- A swivelling caster plugs into the underside of a floor robot by its steel stem. This part must keep it there when the robot is lifted, let it swivel freely, and release it to a firm hand pull of 20 to 30 N for removing hair.
- Datum: the top face of the caster's bush.
- Stem: 3.96 mm across, with its tip chamfered to 2.96. A groove 3.3 across and 1.0 wide is centred 0.9 above the datum.
- Room: a round pocket 6.7 across and 1.8 high, directly on the datum. The stem's tip passes on through a hole 4.6 across in its roof. The part goes in from below before the bush closes the pocket.
- Hair and dust; no lubricant.
- 50,000 a year.

Something has to open, snap into the groove and open again on the way out. A split ring does that in a pocket less than 2 mm high.

The ring is 5.6 mm outside and 1.6 high, so it lies loose with 0.2 mm of height to spare. A ridge inside narrows the bore to 3.46 mm. The stem must spread that by 0.5 mm to pass, and the pocket leaves 1.1 mm on the diameter for it. Once home, with the ring midway in its pocket, the ridge has 0.16 mm of play on the diameter at the groove's floor and 0.1 mm at its edges. Left loose, the ring sinks 0.05 mm until the ridge lies on the groove's lower edge; it bears there with only its own weight, so the caster swivels freely.

Both flanks of the ridge slope at about 45°, so the stem pushes in and pulls out the same way. The release force is estimated at 25 N and must be tested. A 1 mm split lets the ring open.

Acetal is springy and slides dry on steel. The ring is injection moulded, parted at the ridge and gated opposite the split.

The part in build123d (millimetres):

```python
"""Caster ring. A split ring, shut in above the bush. Its ridge snaps into the stem's groove; a pull of about 25 N frees the caster for cleaning.
Height 0 is the ring's underside, 0.1 above the bush's top face when the ring is midway in its pocket."""

import math
from build123d import *

RING_D = 5.6
RING_H = 1.6
RING_BORE = 3.46


def poly(*corners):
    """A face through corners (x, y) or, rounded, (x, y, radius)."""
    spots, ends = [Vector(*c[:2]) for c in corners], []
    for k, (spot, corner) in enumerate(zip(spots, corners)):
        if len(corner) < 3 or not corner[2]:
            ends.append((spot,))
            continue
        back, on = (spots[k - 1] - spot).normalized(), (spots[(k + 1) % len(spots)] - spot).normalized()
        half = math.radians(back.get_angle(on)) / 2
        reach = corner[2] / math.tan(half)
        ends.append((spot + back * reach, spot + (back + on).normalized() * (corner[2] / math.sin(half) - corner[2]), spot + on * reach))
    edges = []
    for here, there in zip(ends, ends[1:] + ends[:1]):
        edges += [Edge.make_three_point_arc(*here)] if len(here) == 3 else []
        edges.append(Edge.make_line(here[-1], there[0]))
    face = Face(Wire(edges))
    return face if face.normal_at().Z > 0 else -face


def rect(x0, x1, y0, y1, r=0):
    return poly((x0, y0, r), (x1, y0, r), (x1, y1, r), (x0, y1, r))


def prism(outline, root, tip, draft=0):
    """The outline stands at the height root and runs to tip, narrowing by its draft."""
    solid = Solid.extrude(outline.faces()[0].moved(Pos(0, 0, root)), (0, 0, tip - root))
    if not draft:
        return solid
    return solid.draft([f for f in solid.faces() if abs(f.normal_at().Z) < 0.5], Plane((0, 0, root), z_dir=(0, 0, tip - root)), draft)


def block(x0, x1, y0, y1, root, tip, draft=0):
    return prism(rect(x0, x1, y0, y1), root, tip, draft)


def cut(*solids):
    add(list(solids), mode=Mode.SUBTRACT)


mouth = RING_BORE / 2 + 0.6
with BuildPart() as ring:
    with BuildSketch(Plane.XZ):
        add(poly((mouth, 0), (RING_D / 2, 0), (RING_D / 2, RING_H), (mouth, RING_H), (RING_BORE / 2, RING_H / 2 + 0.2), (RING_BORE / 2, RING_H / 2 - 0.2)))
    revolve(axis=Axis.Z)
    cut(block(0, RING_D, -0.5, 0.5, 0, RING_H))

result = ring.part
```
